This lid closes the underside of a sealed motor box that works 4 m down in pool water, so 0.4 bar presses on it from outside. It comes off only for repair. We build 20,000 boxes a year.

Measure from the centre of the box's sealing face, z up into the box, mm. The opening is 246 × 73 with 6 corner radii. Around it, starting 2 outside the opening, runs a groove 4 wide and 2.3 deep with a 3 mm rubber cord. The box flange is 276 × 102, corners 12. It has pilot holes for 3.5 mm screws at x ±22.5, ±67.5 and ±112.5 with y ±46.5, and at x ±133.5 with y ±33.

A plastic guard hangs below, its upper face at z = -11. Its 3.5 mm screws stand at x -96.5 and 98.5, y ±26.

Water pressure pushes the lid onto its seal, so the task is stiffness. I mould it in PP-GF30, which stands pool chemicals, as a 3 mm plate with 6 mm ribs on the wet side. The sealing face stays flat.

Cross ribs stand every 45 mm. One such strip spans 77 mm and carries 0.04 × 45 × 77² / 8 = 1,330 N mm. With the plate as its flange, that gives about 26 MPa at the rib's edge, in compression.

A lip 3 mm high and about 2 mm thick enters the opening with 0.3 mm of play and centres the lid before the screws go in. Sixteen clearance holes match the flange, all outside the cord, so no screw can leak into the box. Four bosses reach down to the guard. Their pilot holes end blind in the plate's underside, which keeps them out of the dry space.

The part in build123d (millimetres):

```python
"""Box lid. The centre of the box's sealing face lies at x = -14, y = 0, z = 58; z runs up into the box."""

import math
from build123d import *

DRAFT = 1
FINE_DRAFT = 0.6
PILOT = {2.9: 2.3, 3.5: 2.8, 4.2: 3.3}  # cored holes for thread-forming screws
CLEAR = {2.9: 3.3, 3.5: 3.9, 4: 4.4, 4.2: 4.6}
BOX_MID = -14
BOX_X = 123
BOX_Y = 36.5
BOX_R = 6
BOX_RIM = 58
BOX_WALL = 3
RIM_X = 138
RIM_Y = 51
RIM_SCREWS = [(BOX_MID + 45 * (k - 2.5), y) for k in range(6) for y in (-46.5, 46.5)]
END_SCREWS = [(BOX_MID + side * (RIM_X - 4.5), y) for side in (-1, 1) for y in (-33, 33)]
GUARD_Z = 45
GUARD_WALL = 2
MESH_PITCH = 13
GUARD_SCREWS = [(x * MESH_PITCH, y * MESH_PITCH) for x in (-8.5, 6.5) for y in (-2, 2)]
Z = Vector(0, 0, 1)


def tan(degrees):
    return math.tan(math.radians(degrees))


def pin(at, way, d, length, draft=0):
    """A round boss or core of diameter d at its root, that narrows by its draft."""
    plane = Plane(at, z_dir=way)
    return Solid.make_cone(d / 2, d / 2 - length * tan(draft), length, plane) if draft else Solid.make_cylinder(d / 2, length, plane)


def pilot(at, way, screw, depth):
    """A drafted hole for a thread-forming screw, to size where the screw grips."""
    return pin(at, way, PILOT[screw] + min(depth, 14) * tan(FINE_DRAFT), depth, FINE_DRAFT)


def rounded(x, y, r, z, at=(0, 0), on=Plane.XY):
    """A rounded rectangle of half sizes x and y."""
    with BuildSketch(on.offset(z)) as outline:
        with Locations(at):
            RectangleRounded(2 * x, 2 * y, r) if r else Rectangle(2 * x, 2 * y)
    return outline.sketch


def block(x, y, r, z0, z1, draft=DRAFT, at=(0, 0), on=Plane.XY):
    """A block or rib of half sizes x and y at z0, that narrows toward z1 by its draft."""
    less = abs(z1 - z0) * tan(draft)
    with BuildPart() as part:
        if draft:
            loft([rounded(x, y, r, z0, at, on), rounded(x - less, y - less, r and max(r - less, 0.2), z1, at, on)], ruled=True)
        else:
            extrude(rounded(x, y, r, z0, at, on), amount=z1 - z0, dir=on.z_dir)
    return part.part


mid, under, foot = (BOX_MID, 0), BOX_RIM - BOX_WALL, GUARD_Z + GUARD_WALL
with BuildPart() as lid:
    add(block(RIM_X, RIM_Y, 12, BOX_RIM, under, at=mid))
    add(block(BOX_X - 0.3, BOX_Y - 0.3, BOX_R, BOX_RIM, BOX_RIM + 3, 4, mid))  # locates it in the box
    add(block(BOX_X - 2.5, BOX_Y - 2.5, BOX_R - 2, BOX_RIM, BOX_RIM + 4, -DRAFT, mid), mode=Mode.SUBTRACT)
    add([block(BOX_X + 5, 1.1, 0, under + 1, under - 6, at=(BOX_MID, y)) for y in (-38, 0, 38)])
    add([block(1.1, 38, 0, under + 1, under - 6, at=(BOX_MID + x, 0)) for x in (-BOX_X - 3, *range(-90, 91, 45), BOX_X + 3)])
    add([pin((x, y, foot), Z, 7.4, under - foot + 1, -DRAFT) for x, y in GUARD_SCREWS])
    add([pilot((x, y, foot), Z, 3.5, under - foot) for x, y in GUARD_SCREWS], mode=Mode.SUBTRACT)
    add([pin((x, y, under - 1), Z, CLEAR[3.5], 5) for x, y in RIM_SCREWS + END_SCREWS], mode=Mode.SUBTRACT)

result = lid.part
```
